Diluent has to be warm when it reaches a blood analyzer's white-cell bath, so 3.5 mL must wait in contact with a heated aluminium cylinder, 35 mm in diameter and 32 long, that lies with its axis level. Hoses of 3 mm bore join both ends from below; saline and dilute hypochlorite pass through, at about 1 bar, and 2,000 analyzers are built a year, each with one of these.

A tube wound on the cylinder keeps the liquid close to the heat and has no joint that could leak. Drawn 316 tube, 4 mm outside with 0.5 walls, bends to a 19.5 mm centre radius, nearly five diameters, so a tube bender can wind it at one radius and one pitch.

The number of turns follows from the volume. One turn is 123 mm long and holds 0.87 mL. Four and a half hold 3.9 mL; three and a half would hold 3.0, too little. The half turn brings both ends out parallel and pointing down, 39 mm apart across the cylinder and 19.8 along it.

At 4.4 mm pitch the coil takes 24 mm of the cylinder's 32 and leaves 0.4 mm between turns. Heat-conducting epoxy beds it on the metal. The straight tails are 22 mm long and end 4.5 mm below the cylinder, where the hoses push on.

CAD program (CadQuery, mm):

```python
"""Heater tube. Z is the cylinder's level axis, with one end face at z = 0; -Y is down."""

import cadquery as cq

HEATER_D = 35
COIL_D, COIL_PITCH, COIL_TURNS, COIL_Z, COIL_TAIL = 4, 4.4, 4.5, 4, 22  # its turns keep 3.9 ml warm, more than a bath takes
COIL_R = (HEATER_D + COIL_D) / 2 + 0.02
COIL = cq.Wire.makeHelix(COIL_PITCH, COIL_PITCH * COIL_TURNS, COIL_R, cq.Vector(0, 0, COIL_Z))
COIL_ENDS = [(COIL_R, 0, COIL_Z), (-COIL_R, 0, COIL_Z + COIL_PITCH * COIL_TURNS)]


def section(end):
    return cq.Workplane("XZ", origin=end).circle(COIL_D / 2).circle(COIL_D / 2 - 0.5)


coil = section(COIL_ENDS[0]).sweep(cq.Workplane(obj=COIL), isFrenet=True)
for end in COIL_ENDS:
    coil = coil.union(section(end).extrude(COIL_TAIL))

result = coil
```
